Design the main panel of a filter bag that must catch sand from 63 µm up while 16 m³/h flows outwards through it. Measured from the middle of its open lower edge, that edge is sewn to an elastic band, which measures 190 × 334 mm over its outside when stretched round its lip; two 3 mm wire hoops along the long sides, at x ±80, reach 125 mm up; between them hangs a motor unit 128 mm wide, its underside, an open grid with water behind it, 21.5 mm up; and separate end pieces close both ends. The pump pulls with up to 4 kPa, the bag holds 1.5 kg of wet debris and is rinsed by hand after use, and 8,000 are made a year.

Area decides how soon the bag clogs, and the free space lies beside the motor unit. So the panel runs up over one hoop, down again, under the motor unit and over the other hoop. That takes about 610 × 335 mm, or 0.2 m², and 16 m³/h crosses it at 22 mm/s.

Under the motor unit the cloth lies 17.5 mm above the edge. As drawn, this leaves 3.5 mm of water above it, and 3 mm at each side of the unit. These gaps close when the pump runs, for nothing holds the cloth down: even 0.1 kPa over 0.135 × 0.335 m lifts it with 4.5 N. It then lies on the unit's grid and filters through the windows there. The grid's bars and rim cover about a sixth of the cloth, so the rest passes the water at 26 mm/s. Towards the top each pocket narrows to the thickness of the wire, so a clip can pinch the cloth to the hoop.

The material is polyester felt, 0.5 mm thick, with 50 µm openings; it stands rinsing and chlorine. One flat piece is cut on a steel-rule die and folded, so the only seams are at the ends and the hem.

The model, in FreeCAD:

```python
"""Main panel of the filter bag. Z is up, and the origin lies 46.5 mm below the middle of the open lower edge."""

import math

import FreeCAD as App
import Part
from FreeCAD import Vector

BOX_X = 50
GUARD_X = BOX_X + 14
LIP_X = 95.2
LIP_Y = 167.2
HEM_Z = 46.5
WIRE_D = 3
FRAME_X = 80
FRAME_TOP = 170
CLOTH, CLOTH_BEND, VALLEY_Z, VALLEY_X, BELLY_Z = 0.5, 5, 64, GUARD_X + 3.5, 115
CLIP_H = 13


def fillet_polyline(points, radius):
    """Edges of a polyline through (x, z) points, with its inner corners rounded."""
    points = [Vector(x, 0, z) for x, z in points]
    edges = []
    start = points[0]
    for before, corner, after in zip(points, points[1:], points[2:]):
        u = (before - corner).normalize()
        v = (after - corner).normalize()
        half_angle = u.getAngle(v) / 2
        setback = radius / math.tan(half_angle)
        p1 = corner + u * setback
        p2 = corner + v * setback
        middle = corner + (u + v).normalize() * (radius / math.sin(half_angle) - radius)
        edges.append(Part.LineSegment(start, p1).toShape())
        edges.append(Part.Arc(p1, middle, p2).toShape())
        start = p2
    edges.append(Part.LineSegment(start, points[-1]).toShape())
    return edges


def bag_line():
    """The right half of the bag's inner face, before the pump's pull lifts it against the motor unit: the valley under the motor unit, a pocket over the frame, and down to the hem."""
    r, neck = WIRE_D / 2, FRAME_TOP - CLIP_H
    edges = fillet_polyline([(0, VALLEY_Z), (VALLEY_X, VALLEY_Z), (VALLEY_X, BELLY_Z), (FRAME_X - r, neck), (FRAME_X - r, FRAME_TOP)], CLOTH_BEND)
    edges.append(Part.Arc(Vector(FRAME_X - r, 0, FRAME_TOP), Vector(FRAME_X, 0, FRAME_TOP + r), Vector(FRAME_X + r, 0, FRAME_TOP)).toShape())
    edges += fillet_polyline([(FRAME_X + r, FRAME_TOP), (FRAME_X + r, neck), (LIP_X, BELLY_Z), (LIP_X, HEM_Z)], CLOTH_BEND)
    return edges


def bag_section():
    half = bag_line()
    other_half = [e.mirror(Vector(0, 0, 0), Vector(1, 0, 0)) for e in reversed(half)]
    hem = Part.LineSegment(Vector(LIP_X, 0, HEM_Z), Vector(-LIP_X, 0, HEM_Z)).toShape()
    return Part.Face(Part.Wire(half + [hem] + other_half))


def extrude_both(face, amount):
    return face.translated(Vector(0, -amount, 0)).extrude(Vector(0, 2 * amount, 0))


section = bag_section()
half_length = LIP_Y + CLOTH
bag = extrude_both(section.makeOffset2D(CLOTH), half_length)
bag = bag.cut(extrude_both(section, half_length))
bag = bag.cut(Part.makeBox(4 * LIP_X, 4 * LIP_Y, 2 * HEM_Z, Vector(-2 * LIP_X, -2 * LIP_Y, -HEM_Z)))

result = bag.removeSplitter()
Part.show(result)
```
